Behind each ear of four servos in a walking robot, two M2.5 screws need something to screw into. There is no room there to hold loose nuts.

Take the back of the sheet tab as datum, with the origin midway between the screws. They are 10 mm apart and come 3.2 mm through. At six of the eight ears a wall stands parallel to the line of the screws, 2.75 mm from it, on one side or the other. It meets the tab in an inside radius of 1.5 mm that starts 1.25 mm from the line. Along the line, the tab is flat for 8.8 mm either way.

When a neighbouring servo stalls at 1.8 N·m, the ears tip and pull each screw with up to 90 N. The robot is dismantled for service now and then. Eight to a robot makes 400 a year.

Both threads go into one bar, which cannot turn when the screws are driven, so no spanner is needed. It is 16 mm long, inside the flat length, and 5 mm wide, which leaves 0.25 mm to the wall.

The bend's radius lies partly under the bar. Chamfers of 0.9 mm along both long edges make room for it, and with two of them the bar fits whichever side the wall is on. The flat still laps the start of the radius by 0.35 mm, but there the metal has risen only 0.04 mm.

At 3 mm thick, the bar uses nearly all the screw that comes through and gives almost seven turns of thread. It is milled from 6061-T6, which is harder than folding sheet and holds a thread better through repeated service. With half the thread's cylinder carrying, 90 N shears it at about 8 MPa.

The model, in build123d:

```python
"""Nut strip. Takes both screws of an ear. z = 0 bears on the tab, and either chamfer clears its bend."""

from collections import namedtuple
from build123d import *

M25 = 2.5
Servo = namedtuple("Servo", "length width axis down up cover collar pitch rows horn horn_face horn_screws")
STANDARD = Servo(length=40.4, width=20, axis=10.1, down=27, up=8.5, cover=11, collar=12, pitch=49.5, rows=(-5, 5), horn=24, horn_face=16.6, horn_screws=14)
STRIP_L, STRIP_W, STRIP_T, STRIP_CORNER, STRIP_CHAMFER = 16, 5, 3, 0.5, 0.9  # nut strip behind a tab, where the bend leaves no seat for a nut

with BuildPart() as strip:
    with BuildSketch():
        RectangleRounded(STRIP_W, STRIP_L, STRIP_CORNER)
    extrude(amount=STRIP_T)
    with BuildSketch(Plane.XZ):
        with GridLocations(STRIP_W, 0, 2, 1):
            RegularPolygon(STRIP_CHAMFER, 4)
    extrude(amount=STRIP_L, both=True, mode=Mode.SUBTRACT)
    with Locations(*[(0, y) for y in STANDARD.rows]):
        Hole(M25 / 2)  # tapped

result = strip.part
```
